Background: this is the E of a fixed compass on a roof, read from the street up to 40 m away.

Requirements:
- It stands upright at the end of a level 14 mm rod and continues outward from it.
- The rod's end has an upright slot, 5.25 mm wide and 22.25 mm deep, crossed by a 3 mm pin 11 mm from the end.
- The letter is at least 160 mm high and looks gold.
- A ship turns above it; its keel passes 170 mm above the rod's axis.
- A storm presses on its face with 1,500 Pa.
- It stays in rain and frost without care.
- 20 are made a year.

The slot settles the thickness, so the letter is cut by laser from 5 mm brass plate, which solders, brazes and gilds well. It is 184 mm high and centred on the rod, which leaves 78 mm below the turning keel. The upright stroke is 22 mm wide and the bars 10 mm. The middle bar lies in line with the rod, and the serifs reach back 18 mm above and below it.

A tang 13 mm high fills the slot for 22 mm and runs on into the upright stroke. Its 3.1 mm pin hole is drilled. The letter's face is about 7,500 mm², so the storm pushes with 11 N, some 38 mm from the rod's end. That bends the tang with 0.42 Nm, or 8 MPa.

The part in FreeCAD (millimetres):

```python
"""Letter E, drawn lying flat: x runs outward from the rod's end, and y points up on the roof."""

import FreeCAD as App
import Part
from FreeCAD import Vector

FIT = 0.1
LETTER_T, TANG_L, TANG_H, PIN_D, PIN_AT = 5, 22, 13, 3, 11  # slot and pin


def letter(outline, reach):
    """A letter that stands out from the end of its rod, along x, with a tang that reaches into it."""
    tang = Part.makeBox(TANG_L + reach, TANG_H, LETTER_T, Vector(-TANG_L, -TANG_H / 2, 0))
    wire = Part.makePolygon([Vector(x, y, 0) for x, y in outline + outline[:1]])
    body = Part.Face(wire).extrude(Vector(0, 0, LETTER_T))
    pin_hole = Part.makeCylinder((PIN_D + FIT) / 2, LETTER_T + 2, Vector(-PIN_AT, 0, -1))
    return body.fuse(tang).cut(pin_hole).removeSplitter()


e = [(2, 82), (-18, 89), (-18, 92), (106, 92), (108, 58), (104, 58), (92, 82), (24, 82), (24, 5), (78, 5), (86, 22), (90, 22),
     (90, -22), (86, -22), (78, -5), (24, -5), (24, -82), (100, -82), (120, -54), (124, -54), (114, -92), (-18, -92), (-18, -89), (2, -82)]

result = letter(e, 8)
Part.show(result)
```
